Where the cord of a prosthetic finger dives from the back of the hand into the finger, a small wheel turns it. Four per hand, 1,200 a year.

- Axle: a hardened pin of 1.5 mm, fixed at both ends. It is the datum.
- Housing: a slot 4.45 mm wide. Above the wheel an edge stands 3.6 mm in front of the axle and 1.6 mm above it.
- Cord: braided polyethylene, 0.9 mm, up to 80 N, turned through about 90°. It should bend no tighter than three of its diameters, measured at its middle.
- It arrives up to 25° out of the wheel's plane, from either side.
- It goes slack in use and must not slip between wheel and housing.
- Dust, water, no oil, 300,000 movements.

The groove's floor is 4.6 mm across, so the cord's middle bends at 2.3 + 0.45 = 2.75 mm, three diameters.

The wheel is 7.2 mm across and 4.2 mm wide, and fills its housing: about 0.3 mm is left at the edge above and 0.25 mm in all beside it, far less than the cord.

The groove is a wide vee. A cord that comes in at 25° strays 1.1 mm sideways before it passes the rim; with half its own thickness that makes 1.6 mm, and the groove is 1.85 mm to each side there. A 0.5 mm radius at the floor fits the cord.

Two pulls of 80 N at 90° load the axle with 113 N. On the 1.5 mm pin, along the 3.9 mm of bore that the lead-in leaves, that is 19 MPa, which acetal takes at this slow, dry movement. It is turned from rod; one round tool cuts floor and flanks.

The model, in build123d:

```python
"""Cord sheave. Turns on its pin in the housing's slot"""

import math
from build123d import *

hole_lead = 0.3
short_guide_d = 1.5
wheel_root_d, wheel_groove, wheel_play = 4.6, 0.5, 0.1  # the cord bends round three of its diameters
sheave_d = 7.2
sheave_width = 4.2
sheave_land = 0.25
MID = Align.CENTER
MAX = Align.MAX


def sheave_flank():
    """Where the groove's round floor runs into a flank, and where the flank meets the rim: radius and height."""
    centre, rim = Vector(wheel_root_d / 2 + wheel_groove, 0), Vector(sheave_d / 2, sheave_width / 2 - sheave_land)
    reach = rim - centre
    return centre + reach.normalized().rotate(Axis.Z, math.degrees(math.acos(wheel_groove / reach.length))) * wheel_groove, rim


def wheel_bore(pin_d, length):
    with BuildPart() as p:
        Cylinder((pin_d + wheel_play) / 2, length)
        with Locations((0, 0, length / 2)):
            Cone((pin_d + wheel_play) / 2, (pin_d + wheel_play) / 2 + hole_lead, hole_lead, align=(MID, MID, MAX))
    return p.part


floor, rim = sheave_flank()
with BuildPart() as p:
    with BuildSketch(Plane.XZ):
        with BuildLine():
            Polyline((0, 0), (0, sheave_width / 2), (rim.X, sheave_width / 2), rim, floor)
            RadiusArc(floor, (wheel_root_d / 2, 0), -wheel_groove)
            Line((wheel_root_d / 2, 0), (0, 0))
        make_face()
        mirror(about=Plane.XZ)
    revolve(axis=Axis.Z)
    add(wheel_bore(short_guide_d, sheave_width), mode=Mode.SUBTRACT)

result = p.part
```
